Two of these plates, one on each side, tie neighbouring pins of a wrench's pulling chain together at 12.7 mm pitch, and must neither turn on the pins nor slip off. Each pin offers a knurl hardened to 52 HRC, 5.48 mm over its crests and held to ±0.045 mm, between 1.85 and 3.0 mm from the chain's middle plane. The plate has the room from 1.65 to 3.5 mm from that plane. In the same layer, the next plate's equal eye is centred 12.7 mm from this one's. The pair carries 7.5 kN, and the first pair also beds sideways on a round heel of 6 mm radius, centred 11.9 mm from its pin. The chain works oiled, in wet and dirt. The yearly need is 840,000, and no precision grinding is available.

With 840,000 a year and no grinding, the plate is pierced, shaved and blanked from 1.5 mm strip in 42CrMo4. It is then hardened, tumbled and blackened.

The holes are 5.3 mm, so the knurl's crests stand 0.18 mm over them. With hole and pin each at ±0.045 mm, 0.09 to 0.27 mm remains, and the plate always grips. It is hardened to only 40 HRC so that the harder knurl can cut in.

Eyes 11.8 mm across clear the next plate by 0.9 mm. They leave 3.25 mm of metal on each side of the hole, so half the chain load gives 3,750 N / (6.5 × 1.5 mm²) = 385 MPa.

The waist is an arc of 6 mm radius, tangent to both eyes. That puts its centre 5.9 + 6 = 11.9 mm from each hole, so it beds on the heel. It is still 8.1 mm across, more than the metal beside a hole.

The model, in OpenSCAD:

```openscad
// Outer plate, drawn from z = 0 up; in the chain its inner face lies 1.65 mm from the middle plane.

$fn = 96;

PITCH = 12.7;
PLATE_H = 11.8;
PLATE_T = 1.5;
WAIST_R = 6; // leaf chain laced two and two
OUTER_HOLE = 5.3;

// points from angle a up to, but not including, angle b
function arc(centre, r, a, b) =
    let (n = 2 * ceil($fn * abs(b - a) / 720))
    [for (i = [0 : n - 1])
        let (t = a + (b - a) * i / n)
        centre + r * [cos(t), sin(t)]];

module plate(holes) {
    waist_y = sqrt(pow(PLATE_H / 2 + WAIST_R, 2) - pow(PITCH / 2, 2));
    // where the waist arcs run tangent into the round ends
    tangent = atan2(waist_y, PITCH / 2);

    linear_extrude(PLATE_T)
        difference() {
            polygon(concat(
                arc([PITCH / 2, 0], PLATE_H / 2, tangent - 180, 180 - tangent),
                arc([0, waist_y], WAIST_R, -tangent, tangent - 180),
                arc([-PITCH / 2, 0], PLATE_H / 2, tangent, 360 - tangent),
                arc([0, -waist_y], WAIST_R, 180 - tangent, tangent)
            ));
            for (i = [0, 1])
                translate([(2 * i - 1) * PITCH / 2, 0])
                    circle(d = holes[i]);
        }
}

plate([OUTER_HOLE, OUTER_HOLE]);
```
